The camera of a racing quadcopter hangs between two side plates at the nose, and this is the left one. Lengths in mm are from the camera's pivot axis and, sideways, from the aircraft's middle plane.

- Camera: 12 g, case side at 13 from the middle, with an M2 thread on the pivot. The lens reaches 22 ahead of the pivot.
- The pilot turns the camera from level to 35° up after easing its screw; tightened, friction must hold it with 0.05 N m on this side.
- Body wall, behind the pivot: outer face at 19.3 from the middle, at a height of 6.5 above the pivot, leaning inward by 3° toward the bottom.
- The wall takes 2.2 mm tapping screws 9 behind the pivot, at 12 below and 3 above it.
- In a head-on crash the plate should meet the ground or a gate before the lens does.
- One per aircraft, 2,000 a year.

Guarding the lens sets the outline: the plate runs 23 mm ahead of the pivot, 1 mm past the level lens; part way up, the lens comes almost level with the plate's edge. It is moulded in PA6-GF30, which is stiff enough to hold the camera still and cheap to replace after a crash.

The plate's inner face lies 19.5 mm from the middle, so a boss 6.5 mm long bridges the gap to the camera's case. It is 7.4 mm across at its root, and its end face gives about half of this side's friction, which holds the camera's angle.

Behind the pivot, a pad on the inner face is cut to the body wall's 3° lean. The plate therefore stands upright although the wall doesn't. The two tapping screws sit in shallow counterbores over this pad.

The base plate is 2.6 mm thick. A 1 mm raised rim outside and a 1 mm recess inside leave a 1.6 mm panel in front, so the edge is stiff where it gets hit and the middle stays light.

CAD program (FreeCAD, mm):

```python
"""Left cheek."""

import math
import FreeCAD as App
import Part
from FreeCAD import Vector

ARM_Z = 34.5  # height at which the body wall is widest
CAMERA_Y, CAMERA_Z = -116, 28
DRAFT = 3  # on faces where the mould shuts
CORE_DRAFT = 1.5
M2_CLEAR = 2.4
LEAD_IN = 0.3  # a peg's chamfer unless told otherwise; the camera's boss has 0.6
NOSE_X = 19.3
CHEEK_SCREWS = [(-107, 16), (-107, 31)]
CHEEK_X, CHEEK_T, CHEEK_RIM, CHEEK_RIM_W = 19.5, 2.6, 1, 2
CHEEK_SPOT = 2.3
CHEEK = [(-23, -12.8), (-5, -17), (15, -17), (15, 14), (-8, 14), (-23, 10.5)]
CAMERA_W = 26


def tan(degrees):
    return math.tan(math.radians(degrees))


def inset(outline, distance):
    """The corners of a counterclockwise outline moved inward, kept sharp."""
    points = [Vector(x, y, 0) for x, y in outline]
    moved = []
    for i, corner in enumerate(points):
        before = (corner - points[i - 1]).normalize()
        after = (points[(i + 1) % len(points)] - corner).normalize()
        n0 = Vector(-before.y, before.x, 0)
        n1 = Vector(-after.y, after.x, 0)
        p = corner + (n0 + n1) * (distance / (1 + n0.dot(n1)))
        moved.append((p.x, p.y))
    return moved


def profile(outline, z, radius=0):
    """A closed wire at height z, with its corners rounded if there is a radius."""
    points = [Vector(x, y, z) for x, y in outline]
    if not radius:
        return Part.makePolygon(points + points[:1])
    arcs = []
    for i, corner in enumerate(points):
        back = (points[i - 1] - corner).normalize()
        ahead = (points[(i + 1) % len(points)] - corner).normalize()
        half = back.getAngle(ahead) / 2
        setback = radius / math.tan(half)
        middle = corner + (back + ahead).normalize() * (radius / math.sin(half) - radius)
        arcs.append((corner + back * setback, middle, corner + ahead * setback))
    edges = []
    for i, (start, middle, end) in enumerate(arcs):
        edges.append(Part.Arc(start, middle, end).toShape())
        edges.append(Part.LineSegment(end, arcs[(i + 1) % len(arcs)][0]).toShape())
    return Part.Wire(edges)


def prism(outline, z, height):
    return Part.Face(profile(outline, z)).extrude(Vector(0, 0, height))


def drafted(outline, z0, z1, taper=DRAFT, radius=0):
    """A prism that narrows from its outline at z0 to z1."""
    narrowing = abs(z1 - z0) * tan(taper)
    start = profile(outline, z0, radius)
    end = profile(inset(outline, narrowing), z1, max(radius - narrowing, 0))
    return Part.makeLoft([start, end], True, True)


def rectangle(x0, x1, y0, y1):
    return [(x0, y0), (x1, y0), (x1, y1), (x0, y1)]


def cone(at, d, z0, z1, taper=CORE_DRAFT):
    """A boss or core pin of diameter d at z0 that narrows toward z1."""
    height = abs(z1 - z0)
    return Part.makeCone(d / 2, d / 2 - height * tan(taper), height, Vector(*at, z0), Vector(0, 0, z1 - z0))


def peg(at, d, z0, z1, taper=CORE_DRAFT, lead_in=LEAD_IN):
    """A boss with a chamfer on its free end, at z1."""
    boss = cone(at, d, z0, z1, taper)
    rim = [e for e in boss.Edges if abs(e.CenterOfMass.z - z1) < 0.001]
    return boss.makeChamfer(lead_in, rim)


def cheek_pocket():
    """The inner face is sunk inside its rim, ahead of the camera's boss."""
    pocket = prism(inset(CHEEK, CHEEK_RIM_W), 0, CHEEK_RIM)
    pocket = pocket.common(Part.makeBox(30, 60, CHEEK_RIM, Vector(-5.5 - 30, -30, 0)))
    corners = [e for e in pocket.Edges if e.BoundBox.ZLength > CHEEK_RIM / 2]
    return pocket.makeFillet(1, corners)


def make_left_cheek():
    """x runs aft, y up, and z outward from the plate's inner face; the origin is on the camera's pivot."""
    screws = [(y - CAMERA_Y, z - CAMERA_Z) for y, z in CHEEK_SCREWS]

    # lies on the chassis' sloping wall
    seat = drafted(rectangle(4.8, 14.5, -16, 6), 0, -2.5)
    above_wall = Part.makeBox(60, 80, 10, Vector(-30, -40, 0))
    above_wall.Placement = App.Placement(
        Vector(0, ARM_Z - CAMERA_Z, NOSE_X - CHEEK_X), App.Rotation(Vector(1, 0, 0), DRAFT)
    )
    seat = seat.common(above_wall)

    cheek = drafted(CHEEK, 0, CHEEK_T + CHEEK_RIM, 2, 2.5)
    recess = prism(inset(CHEEK, CHEEK_RIM_W), CHEEK_T, CHEEK_RIM)
    rail = Part.makeBox(20, 1.5, CHEEK_RIM, Vector(-10, -0.75, 0))  # rail above the lower edge
    rail.Placement = App.Placement(Vector(-13, -8.7, CHEEK_T), App.Rotation(Vector(0, 0, 1), -13))
    cheek = cheek.cut(recess.cut(rail))
    cheek = cheek.cut(cheek_pocket())
    cheek = cheek.fuse(seat)
    cheek = cheek.fuse(peg((0, 0), 7.4, 0, CAMERA_W / 2 - CHEEK_X, lead_in=0.6) if CAMERA_W / 2 < CHEEK_X else seat)
    cheek = cheek.removeSplitter()
    cheek = cheek.cut(cone((0, 0), M2_CLEAR + 0.1, 0, -8, 0.6))
    cheek = cheek.cut(cone((0, 0), M2_CLEAR + 0.1, 0, 5, 0.6))
    for x, y in screws:
        cheek = cheek.cut(Part.makeCylinder(M2_CLEAR / 2, 10, Vector(x, y, CHEEK_T - 8)))
        cheek = cheek.cut(Part.makeCylinder(2.4, CHEEK_RIM, Vector(x, y, CHEEK_SPOT)))
    return cheek


result = make_left_cheek()
Part.show(result)
```
